A six-axis arm stands on a cart's steel deck. This part carries the arm's foot at the right height and fixes its position. Datum: the arm's vertical axis, at the deck's top face.

- The foot's underside lies 20 mm above the deck. The foot is a ring, 190 mm outside and 124 mm inside.
- Four M8 screws pass down from the foot into threads in the deck, on a 170 mm circle at 45°, 135°, 225° and 315°.
- Two 8 mm dowels locate the foot, on the same circle at 90° and 270°. They stand 10 mm up into it.
- A 5 mm cable rises through the deck's central 60 mm hole.
- Load: 285 Nm of overturning moment and 500 N down.
- Nothing may reach more than 100 mm from the axis; the cart's front cover is close.
- 50 a year, indoors, under a cover.

The foot needs a flat, parallel seat, so I make a plain ring and turn it from 6061-T6. Over the foot's ring the 285 Nm gives only about 0.5 MPa, so aluminium is ample and steel would just add weight.

The ring is 20 mm thick, as the height asks, and 194 mm across, so it carries the whole foot with 2 mm to spare and stays inside the 100 mm limit. Its 60 mm bore continues the deck's hole for the cable.

Four 9 mm holes let the M8 screws pass and clamp foot, ring and deck together. If one diagonal pair took all the moment, each screw would see 285 / 0.17 = 1.7 kN. Two 8 mm reamed holes hold the dowels by a press fit. All six are made in one jig, so the pins stay true to the screws. The rims are chamfered by 0.5 mm.

The model, in CadQuery:

```python
"""Arm plate."""

import cadquery as cq

CLEAR = {2: 2.4, 2.5: 2.9, 3: 3.4, 4: 4.5, 5: 5.5, 6: 6.6, 8: 9, 10: 11, 12: 13.5}
LEAD_IN = 0.5
FOOT_R = 95
FOOT_BOLT_R = 85
ARM_PLATE_T = 20


result = (
    cq.Workplane("XY")
    .circle(FOOT_R + 2)
    .extrude(ARM_PLATE_T)
    .edges("%CIRCLE")
    .chamfer(LEAD_IN)
    .faces(">Z")
    .workplane(origin=(0, 0, ARM_PLATE_T))
    .hole(2 * 30)
    .polarArray(FOOT_BOLT_R, 45, 360, 4)
    .hole(CLEAR[8])
    .faces(">Z")
    .workplane(origin=(0, 0, ARM_PLATE_T))
    .polarArray(FOOT_BOLT_R, 90, 360, 2)
    .hole(8)
)
```
